A glider's battery slides fore and aft on a steel bar slung under two rails; this part carries the rear end and takes the drive. Positions are from the hull axis and from the part's rear face.

- Rails: 10 mm square, 30 mm to each side. The part slides on them.
- Bar: 60 wide, its top 28 mm below the axis. It runs on past the part, with two M3 threads in its top, 26 mm to each side and 5.5 mm behind the rear face.
- Battery: 56 wide and 19 high with round sides, on the bar. It ends 5.5 mm ahead of the rear face and must not slide out.
- Lead nut on the axis, against the rear face: flange 25.4, body 10.2, three M3 holes on a 9.5 mm radius.
- A switch lever waits behind, 35.3 to starboard and 13.9 up. Its trip point must be adjustable.
- The motor's bracket behind is the aft stop: the rear face runs against it, and its recess takes in the nut's flange. Its middle is 44 square, with an arm to each rail. Four M3 screw heads stand 3 mm forward of it, 15.5 to each side, above and below the axis by as much.
- The drive gives 350 N at a stall. Ten a year.

One PLA print does all this.

A sleeve 14 mm long runs on each rail, with 0.5 mm of play for grease. Cheeks 3.5 thick go down from the sleeves on both sides of the battery. A frame 5 mm thick laps 4 mm over the battery's end and keeps it in.

Between the sleeves, a bridge 16 high has a 28 mm hub for the nut's flange. The drive thus pulls midway between the rails. The sleeves slide and hold none of this pull; it goes down the frame's legs, whose middles lie 28 mm from the axis. A stall of 350 N thus bends the bridge, at the edge of the nut's flange, with 175 x 15.3 / 67 = 40 MPa. Printed PLA breaks at about 50 MPa along its layers, which leaves little to spare; the bridge, legs and feet are still to be tested for it.

Two feet reach 10 mm back along the bar and are screwed down from above. A gusset braces each, since the drive pulls 28 mm above them.

A starboard ear has a 2.3 mm pilot through its full 14 mm. A tapping screw in it is turned to set the trip point. The part prints standing on its feet, with supports under bridge and sleeves.

The part in CadQuery (millimetres):

```python
"""Nut plate. The rear yoke, with two feet, a bridge for the lead nut and an ear for the trip screw; it faces forward, so its x points to port."""

import math
import cadquery as cq

M3 = 3.4
PILOT_29 = 2.3
LEAD_IN = 0.5
RAIL = 10
RAIL_R = 30
SOCKET_HALF = 8
SOCKET_OUT = SOCKET_HALF - 0.5
SIDE_RAILS, ENGINE_RAILS = (0, 180), (90, 210, 330)
SLIDE_PLAY = 0.5  # of the prints that slide on the rails, with silicone grease
NUT_BODY_D = 10.2
NUT_HOLE_R, NUT_ANGLES = 9.5, ENGINE_RAILS
SWITCH_BODY = (12.8, 5.8, 6.5)
LEVER_REACH = 7.3
MASS_TOP = -28
PACK = (56, 19, 143)
CARRIAGE_T = 5
SLEEVE_LENGTH = 14
CHEEK_T = 3.5
YOKE_LIP = 4
YOKE_FOOT, YOKE_FOOT_US, YOKE_SCREW_U, YOKE_SCREW_Z = 10, (22.5, 32), 26, 5.5  # the rear yoke stands on the bar
TRIP_EAR = 18
NUT_HUB_D = 28
PITCH_SWITCH_R, PITCH_PAD = 29, 11  # the switch lies on the motor's bracket, behind this part
PITCH_TRIP_SPOT = (PITCH_SWITCH_R + LEVER_REACH - 1, PITCH_PAD + SWITCH_BODY[1] / 2)


def polar(r, angles):
    return [(r * math.cos(math.radians(a)), r * math.sin(math.radians(a))) for a in angles]


def block(u, v, z):
    """A box between the limits u, v and z."""
    return (
        cq.Workplane("XY", origin=(min(u), min(v), min(z)))
        .box(abs(u[1] - u[0]), abs(v[1] - v[0]), abs(z[1] - z[0]), centered=False)
    )


def rail_ways(body, z, angles, play):
    """Square holes for the rails, down from the face at z, with a lead-in."""
    way = RAIL + play
    reach = way / 2 + 0.1
    spots = polar(RAIL_R, angles)
    body = body.cut(cq.Workplane("XY").pushPoints(spots).rect(way, way).extrude(z))
    for x, y in spots:
        mouth = cq.selectors.BoxSelector(
            (x - reach, y - reach, z - 0.1), (x + reach, y + reach, z + 0.1), boundingbox=True
        )
        body = body.edges(mouth).chamfer(LEAD_IN)
    return body


def cross_bar(hub):
    """The bridge from one rail's sleeve to the other's, with a hub."""
    return (
        cq.Workplane("XY")
        .rect(2 * (RAIL_R + SOCKET_OUT), 2 * SOCKET_HALF)
        .extrude(CARRIAGE_T)
        .edges("|Z")
        .fillet(1.5)
        .union(cq.Workplane("XY").circle(hub / 2).extrude(CARRIAGE_T))
    )


NUT_SCREWS = polar(NUT_HOLE_R, NUT_ANGLES)


def yoke():
    """Hangs one end of mass and pack from a sleeve on each rail; z = 0 is its outer face."""
    cheek, lip = PACK[0] / 2 + 0.5, PACK[0] / 2 - YOKE_LIP
    outer = cheek + CHEEK_T
    bottom = MASS_TOP + YOKE_LIP
    opening = block((-lip, lip), (bottom, bottom + PACK[0]), (0, CARRIAGE_T)).edges("|Z").fillet(PACK[1] / 2)
    body = block((-outer, outer), (MASS_TOP, 0), (0, CARRIAGE_T)).cut(opening)
    for side in (-1, 1):
        body = body.union(block((side * cheek, side * outer), (MASS_TOP, 0), (0, SLEEVE_LENGTH)))
    sockets = (
        cq.Workplane("XY")
        .pushPoints(polar(RAIL_R, SIDE_RAILS))
        .rect(2 * SOCKET_OUT, 2 * SOCKET_HALF)
        .extrude(SLEEVE_LENGTH)
        .edges("|Z")
        .fillet(1.5)
    )
    return body.union(sockets)


u, v = PITCH_TRIP_SPOT
plate = yoke().union(cross_bar(NUT_HUB_D))
for side in (-1, 1):
    foot = block([side * limit for limit in YOKE_FOOT_US], (MASS_TOP, MASS_TOP + YOKE_LIP), (0, -YOKE_FOOT))
    gusset = (
        cq.Workplane("YZ", origin=(side * YOKE_FOOT_US[1], 0, 0))
        .polyline([
            (MASS_TOP + YOKE_LIP, 0),
            (MASS_TOP + YOKE_LIP, -YOKE_FOOT),
            (MASS_TOP + YOKE_LIP + YOKE_FOOT, 0),
        ])
        .close()
        .extrude(-side * 2.5)
    )
    plate = plate.union(foot).union(gusset)

ear = (
    cq.Workplane("XY")
    .center(-u, TRIP_EAR / 2)
    .slot2D(TRIP_EAR, 2 * (TRIP_EAR - v), 90)
    .extrude(SLEEVE_LENGTH)
)
plate = rail_ways(plate.union(ear), SLEEVE_LENGTH, SIDE_RAILS, SLIDE_PLAY)

plate = (
    plate
    .copyWorkplane(cq.Workplane("XZ", origin=(0, MASS_TOP, 0)))
    .pushPoints([(-YOKE_SCREW_U, -YOKE_SCREW_Z), (YOKE_SCREW_U, -YOKE_SCREW_Z)])
    .hole(M3, YOKE_LIP)
    .copyWorkplane(cq.Workplane("XY", origin=(0, 0, CARRIAGE_T)))
    .pushPoints([(0, 0)])
    .cskHole(NUT_BODY_D + 0.2, NUT_BODY_D + 0.2 + 2 * 0.3, 90)
    .copyWorkplane(cq.Workplane("XY", origin=(0, 0, CARRIAGE_T)))
    .pushPoints(NUT_SCREWS)
    .hole(M3, CARRIAGE_T)
    .copyWorkplane(cq.Workplane("XY", origin=(0, 0, SLEEVE_LENGTH)))
    .pushPoints([(-u, v)])
    .hole(PILOT_29, SLEEVE_LENGTH)
)

result = plate
```
